This shell closes the open front of a humanoid's trunk and holds its speaker and microphone. Datum: middle of the hip axes; x left, y back, z up.

The trunk's front edge is at y = −17, 88 mm wide, z 49.5 to 151.5. Its side walls have inner faces at x = ±42.5 and 2.4 mm holes at y −14, z 64 and 96, for 2.2 × 9.5 mm tapping screws. Three things stick out forward: the neck servo under its plate (x ±13, to y = −33.5, above z = 122.5), the power board on its shelf (x ±30.5, to y = −33, z 89 to 110 with its plugs) and the battery stop (x ±18, to y = −32, z 49.5 to 76).

A separate front panel lies on a plane from y −44, z 133.1 down to y −39, z 63.5. Distances down it: microphone (6 mm round) 6; power button (16 mm thread, its 18 mm nut ending 1.7 mm in front of the plane) 23.5; speaker (28 mm round) 47. Panel screws, 2.2 mm from inside: x ±17.5 at 9, x ±12 at 34.

It takes falls on the chest. Indoors, in the robot's colours. 300 a year.

The faceted front, inner lugs and seats would need a mould with side cores, which 300 a year doesn't justify. I print it in PA12 powder, show face up, then smooth and paint it. Walls are 1.8 mm, and the collar under the neck is solid.

- **Fixing:** four lugs reach inside the trunk's walls, each 8.4 mm thick with a 1.7 mm pilot. The 9.5 mm screws pass the 1.5 mm wall and cut their thread in the rest. No screw shows from the front.
- **Cut-outs:** the collar has a slot for the neck servo, 0.3 mm clear each side, and the bottom has one for the battery stop.
- **Button:** it stays in the panel, and panel and button go on together. Its nut lies in the panel's hollow, 1.7 mm in front of this shell, so the hole only has to pass the 16 mm thread. At 17 mm it leaves 0.5 mm all round. A hole of 22.5 mm, which would pass the nut too, would cut a gap in the speaker's ring and leave only 1.25 mm of the web described below.
- **Speaker:** a ring inside locates it behind a 22 mm opening. Between that and the button's hole remains a web of 4 mm, but the hole still shaves the ring's outside and leaves it 23.5 − 8.5 − 14.15 = 0.85 mm thick there, so the drop tests must watch both places.
- **Microphone:** it has its own 5 mm opening, and a ring inside centres it there, 6.3 mm inside, 9 mm outside and 1.5 mm high. Without the ring it would lie on a rim 0.5 mm wide with nothing to centre it.

CAD program (build123d, mm):

```python
"""Chest shell."""

import functools
import math
from build123d import *

T = 1.5
M2_FREE = 2.4
TAPPING_PILOT = 1.7  # for ST2.2 in nylon
ARM_TAIL = 33
TORSO_X = 44
TORSO_FRONT = -17
TORSO_FLOOR = 49.5
TORSO_TOP = 151.5
PAN_TONGUE = 13
CHEST_SCREWS = [(-14, 64), (-14, 96)]
DOOR_Y = 42.5
CELL_LENGTH = 65
PACK_END = 1.5
PACK_WRAP = 0.2
PACK_LENGTH = CELL_LENGTH + 2 * PACK_END + 2 * PACK_WRAP
LINER_T = 1
STOP_W = 36
PAD_SQUEEZED = 2
BATTERY_FRONT = DOOR_Y - T - PAD_SQUEEZED - PACK_LENGTH
STOP_Y = BATTERY_FRONT - LINER_T - T
SHELL_WALL = 1.8
BREAST_TOP, BREAST_LOW = (28, -44, 133.1), (31.5, -39, 63.5)
CHEST = [(TORSO_X, y, z) for y in (TORSO_FRONT, -21) for z in (TORSO_FLOOR, TORSO_TOP)] + [(42, -24, 149.1), (42, -24, TORSO_FLOOR), BREAST_TOP, BREAST_LOW, (35, -34, TORSO_FLOOR)]
COLLAR = [(14.5, -49, 133.5), (11.5, -37, TORSO_TOP), (30, -23, TORSO_TOP), (14.5, -30, 133.5)]
SCOOP = [(21, -28.5, 45), (24, -29.5, 62.5), (31, -29.2, 77), (43, -25.7, 72), (43, -23, 45), (30.8, -42, 84), (22.5, -41, 65), (19, -41, 45), (50, -50, 83), (50, -50, 45)]
THROAT = [(5, -45, 131), (11.5, -39.7, 147.5), (8.5, -50.5, 125), (14.5, -51, 131.5), (11.5, -51, 147.5)]
BIB = [(x, y + d, z) for x, y, z in THROAT[:2] for d in (0, 1.6)]
STRAP_SEAT = [(20.5, 140.2), (28, TORSO_TOP), (31, TORSO_TOP)]  # x and z; the collar is cut back so far, so that the front panel's strap butts against it and laps no thin edge over it
BREAST_LEAN = math.atan2(BREAST_LOW[1] - BREAST_TOP[1], BREAST_TOP[2] - BREAST_LOW[2])
BREAST = Plane((0, *BREAST_TOP[1:]), (1, 0, 0), (0, -math.cos(BREAST_LEAN), -math.sin(BREAST_LEAN)))  # the chest's front; y runs up it
BUTTON_AT = -23.5
SPEAKER_AT = -47
PANEL_SCREWS = [(x * s, y) for x, y in ((17.5, -9), (12, -34)) for s in (-1, 1)]
MIC_AT, MIC_SLOT, MIC_PITCH = (0, -6), (1, 1.6), 2
BUTTON_ROOM = 17  # passes the button's 16 mm thread; its nut stays in the panel
SPEAKER_D = 28
SPEAKER_OPENING = 22


def polygon(corners):
    """A face through the corners, each rounded by its radius if it has one."""
    marks, edges = [], []
    for before, corner, after in zip([corners[-1], *corners], corners, [*corners[1:], corners[0]]):
        at = Vector(*corner[:2])
        back, on = (Vector(*before[:2]) - at).normalized(), (Vector(*after[:2]) - at).normalized()
        radius, half = (corner[2] if len(corner) > 2 else 0), math.radians(back.get_angle(on)) / 2
        reach = radius / math.tan(half)
        marks.append((at + back * reach, at + (back + on).normalized() * (radius / math.sin(half) - radius) if radius else None, at + on * reach))
    for (start, middle, end), following in zip(marks, [*marks[1:], marks[0]]):
        if middle is not None:
            edges.append(Edge.make_three_point_arc(start, middle, end))
        if (following[0] - end).length > 1e-6:
            edges.append(Edge.make_line(end, following[0]))
    face = Face(Wire(edges))
    return face if face.normal_at().Z > 0 else -face


def flipped(corners):
    return [(-c[0], *c[1:]) for c in reversed(corners)]


def rect(u0, u1, v0, v1, radius=0):
    return [(u0, v0, radius), (u1, v0, radius), (u1, v1, radius), (u0, v1, radius)]


PLANES = {"x": (Plane.YZ, Vector(1, 0, 0)), "y": (Plane.XZ, Vector(0, 1, 0)), "z": (Plane.XY, Vector(0, 0, 1))}


def prism(axis, start, end, sketch, mode=Mode.ADD):
    """Extrudes a sketch along an axis; its (u, v) are the two other axes in their order."""
    plane, way = PLANES[axis]
    extrude(sketch.moved(Pos(way * min(start, end)) * plane.location), abs(end - start), dir=way, mode=mode)


def post(axis, start, end, at, d, mode=Mode.ADD):
    prism(axis, start, end, Face(Wire.make_circle(d / 2, Plane((*at, 0)))), mode)


def bore(axis, start, end, at, d):
    post(axis, start, end, at, d, Mode.SUBTRACT)


def block(x0, x1, y0, y1, z0, z1, radius=0, mode=Mode.ADD):
    prism("z", z0, z1, polygon(rect(x0, x1, y0, y1, radius)), mode)


def faceted(corners, inset=0, symmetric=True):
    """The convex body over the corners and their mirror images, with every facet moved in by inset."""
    with BuildPart() as hull:
        ConvexPolyhedron(corners + flipped(corners) * symmetric)
    if not inset:
        return hull.part.solid()
    body = Solid.make_box(400, 400, 400, Plane((-200, -200, -200)))
    for face in hull.faces():
        body = body.split(Plane(face.center() - face.normal_at() * inset, z_dir=face.normal_at()), Keep.BOTTOM)
    return body


def breast_post(at, d, start, end, mode=Mode.ADD):
    """A round feature square to the chest's front."""
    extrude(Face(Wire.make_circle(d / 2, Plane((*at, start)))).moved(BREAST.location), end - start, dir=BREAST.z_dir, mode=mode)


@functools.cache
def chest_body():
    with BuildPart() as body:
        add(faceted(COLLAR))
        for seat_outline in (STRAP_SEAT, flipped(STRAP_SEAT)):
            prism("y", BREAST_TOP[1], TORSO_FRONT, polygon(seat_outline), Mode.SUBTRACT)
        add(faceted(CHEST))
        (x, _, z), (_, front, low) = COLLAR[0], BREAST_TOP
        block(-x, x, front, front + SHELL_WALL, low, z)  # the panel's edge meets a square corner under the collar
        add([faceted(c, symmetric=False) for c in (SCOOP, flipped(SCOOP))] + [faceted(THROAT), faceted(BIB)], mode=Mode.SUBTRACT)
    return body.part


open_back = [(x, y + 5 * (y == TORSO_FRONT), z) for x, y, z in CHEST]
with BuildPart() as room:
    add(faceted(open_back, SHELL_WALL))  # the collar stays solid
    add([faceted(c, -SHELL_WALL, False) for c in (SCOOP, flipped(SCOOP))] + [faceted(THROAT + BIB, -SHELL_WALL)], mode=Mode.SUBTRACT)
with BuildPart() as part:
    add(chest_body())
    add(room.part, mode=Mode.SUBTRACT)
    block(-PAN_TONGUE - 0.3, PAN_TONGUE + 0.3, -ARM_TAIL - 0.8, 0, 120, 160, 3, Mode.SUBTRACT)  # the neck servo's tail
    block(-STOP_W / 2 - 0.3, STOP_W / 2 + 0.3, STOP_Y - 0.3, 0, 40, 60, mode=Mode.SUBTRACT)
    for s in (-1, 1):
        for y, z in CHEST_SCREWS:  # lugs inside the frame's sides
            prism("x", s * 34, s * (TORSO_X - T - 0.05), polygon([(-22, z - 3), (y + 3, z - 3, 2.9), (y + 3, z + 3, 2.9), (-22, z + 3)]))
            bore("x", s * 30, s * TORSO_X, (y, z), TAPPING_PILOT)
    breast_post((0, SPEAKER_AT), SPEAKER_D + 3, -SHELL_WALL - 2, -1)  # the speaker's seat
    breast_post((0, SPEAKER_AT), SPEAKER_D + 0.3, -SHELL_WALL - 3, -SHELL_WALL, Mode.SUBTRACT)
    breast_post((0, SPEAKER_AT), SPEAKER_OPENING, -3, 1, Mode.SUBTRACT)
    breast_post((0, BUTTON_AT), BUTTON_ROOM, -SHELL_WALL - 3, 1, Mode.SUBTRACT)
    breast_post(MIC_AT, 9, -SHELL_WALL - 1.5, -1)  # the microphone's seat
    breast_post(MIC_AT, 2 * MIC_PITCH + MIC_SLOT[0], -3, 1, Mode.SUBTRACT)
    breast_post(MIC_AT, 6.3, -6, -SHELL_WALL, Mode.SUBTRACT)
    for at in PANEL_SCREWS:
        breast_post(at, M2_FREE, -3, 1, Mode.SUBTRACT)

result = part.part
```
